We need the cover for a downward-looking infrared sensor at the rim of a floor-cleaning robot. It holds the sensor in place and keeps dust out.

The sensor hangs under a flat ledge, 24.2 mm above the floor. It is a board with an opaque hood, together 24.2 × 7.3 mm in plan and 5.8 mm high. Lamp and receiver look down through two cells, each 4.7 × 5.1 mm and centred 7.5 mm to either side of the middle. The hood may carry a gate mark of up to 0.5 mm on either end, near the ledge. The ledge has a pilot for a 2.2 mm screw, 19 mm from the sensor's middle along its length. The sensor's wires go up through a slot in the ledge, 8 × 4.6 mm, behind the board.

Measured from the sensor's middle, a moving bumper strip leaves 15.6 mm to either end and 5.4 mm on the outer side. For the screw it leaves 3.6 mm on the outer side, up to 22.6 mm from the middle. Struck at one side, the bumper also yaws, which takes another 1.6 mm from the room at the ends of the front sensor. On the inner side the body's wall is 5 mm away. Sills up to 12 mm high pass underneath. Each robot has three sensors, so 900,000 a year.

The cover must pass infrared and clamp the sensor with one screw. I mould it in black, infrared-passing polycarbonate, as a cup of 30 × 9.7 mm.

Its pocket is 24.4 × 7.5 mm at the mouth and 6.1 mm deep, 0.3 mm more than board and hood together. A pocket of just 5.8 mm would hold the stack between the ledge and the cup's floor only at exact sizes. A 1.2 mm board varies by ±0.12 mm: a thin one would lie loose, and a thick one would prop the rim open to dust. With the spare depth, even a thick one leaves 0.18 mm for the tolerances of hood and cup, so the screw clamps the rim to the ledge. A dot of neutral-cure (alkoxy) silicone at each end holds the hood in the pocket. It sets with the cup's mouth up and the hood down on the cup's floor, as a gap there would let the lamp's light pass under the hood's walls to the receiver. The side walls are about 1.1 mm. A wider slot near the rim, 25.4 × 3.2 mm, clears the hood's gate mark whichever way round it lies, and takes the silicone.

The floor is 1.4 mm thick. Under each cell a pane of 11.2 × 5.6 mm is sunk 0.3 mm into the outside, so the optical faces don't rub on whatever the cup touches. The cup ends 16.7 mm above the floor, 4.7 mm clear of a sill.

A single ear, 6 mm wide and 1.8 mm thick, takes the screw. The gate sits at the opposite end, away from the panes.

At the front sensor the cover is too long for a yawing bumper. The strip then leaves 14 mm beside the cup and 21 mm beside the ear, which reach 15 mm and 22 mm, so it hits them by 1 mm. The ledge's pilot fixes the ear's place, so I ask the strip's designer to make the notch there 2 mm longer at each end. That leaves 1 mm beside both cup and ear.

CAD program (FreeCAD, mm):

```python
"""Cliff lens. A cup of infrared-passing plastic with a rim and two panes; it holds the hood and its board under the ledge, with a dot of silicone at each end."""

import math
import FreeCAD as App
import Part
from FreeCAD import Vector

WALL = 2.2
DRAFT = 0.6
RELIEF = 0.5                                    # room for a gate's vestige
STACK_ROOM = 0.3                                # the pocket's spare depth, for a thick board
SIDES = (-1, 1)                                 # left, right
SMALL_CLEAR = 2.4
CHASSIS_Z = 26.4
THIN_BOARD = 1.2
EYE_HOOD = (24.2, 7.3, 4.6)
CLIFF_SIZE, CLIFF_Z, CLIFF_EAR = (30, 9.7), 16.7, 19


def rect(x0, x1, y0, y1, r=0):
    return x0, x1, y0, y1, r


def about(x, y, length, width, r=0):
    return rect(x - length / 2, x + length / 2, y - width / 2, y + width / 2, r)


def outline(shape, z=0.0, grow=0.0):
    """A wire of lines and corner radii at height z."""
    x0, x1, y0, y1, r = shape
    x0, x1, y0, y1 = x0 - grow, x1 + grow, y0 - grow, y1 + grow
    if not r:
        return Part.makePolygon([Vector(x0, y0, z), Vector(x1, y0, z), Vector(x1, y1, z), Vector(x0, y1, z), Vector(x0, y0, z)])
    r += grow
    m = r * (1 - math.sqrt(0.5))                # from a side to the middle of a corner's arc
    edges = [
        Part.Arc(Vector(x0, y0 + r, z), Vector(x0 + m, y0 + m, z), Vector(x0 + r, y0, z)),
        Part.LineSegment(Vector(x0 + r, y0, z), Vector(x1 - r, y0, z)),
        Part.Arc(Vector(x1 - r, y0, z), Vector(x1 - m, y0 + m, z), Vector(x1, y0 + r, z)),
        Part.LineSegment(Vector(x1, y0 + r, z), Vector(x1, y1 - r, z)),
        Part.Arc(Vector(x1, y1 - r, z), Vector(x1 - m, y1 - m, z), Vector(x1 - r, y1, z)),
        Part.LineSegment(Vector(x1 - r, y1, z), Vector(x0 + r, y1, z)),
        Part.Arc(Vector(x0 + r, y1, z), Vector(x0 + m, y1 - m, z), Vector(x0, y1 - r, z)),
        Part.LineSegment(Vector(x0, y1 - r, z), Vector(x0, y0 + r, z)),
    ]
    return Part.Wire([edge.toShape() for edge in edges])


def block(shape, z0, z1, grow=0.0, draft=DRAFT):
    """A drafted extrusion: the outline at z0, narrowing toward z1."""
    if not draft:
        return Part.Face(outline(shape, z0, grow)).extrude(Vector(0, 0, z1 - z0))
    narrow = abs(z1 - z0) * math.tan(math.radians(draft))
    return Part.makeLoft([outline(shape, z0, grow), outline(shape, z1, grow - narrow)], True, True)


top, plan = CHASSIS_Z - WALL, about(0, 0, *CLIFF_SIZE, 3)
lens = block(plan, top, CLIFF_Z + 0.4, draft=1).fuse(block(plan, CLIFF_Z + 1, CLIFF_Z, -1, 0))
lens = lens.fuse(block(rect(CLIFF_SIZE[0] / 2 - 2, CLIFF_EAR + 3, -3, 3, 2.5), top, top - 1.8)).removeSplitter()
lens = lens.cut(block(about(0, 0, *EYE_HOOD[:2]), top, top - THIN_BOARD - EYE_HOOD[2] - STACK_ROOM, 0.1))
lens = lens.cut(block(about(0, 0, EYE_HOOD[0], 2), top, top - THIN_BOARD - 1.5 - STACK_ROOM, RELIEF + 0.1))       # clears the hood's gate, either way round
for way in SIDES:
    lens = lens.cut(block(about(way * 6.4, 0, 11.2, 5.6, 1), CLIFF_Z, CLIFF_Z + 0.3, draft=0))
lens = lens.cut(Part.makeCylinder(SMALL_CLEAR / 2, top - CLIFF_Z, Vector(CLIFF_EAR, 0, CLIFF_Z)))

result = lens.removeSplitter()
Part.show(result)
```
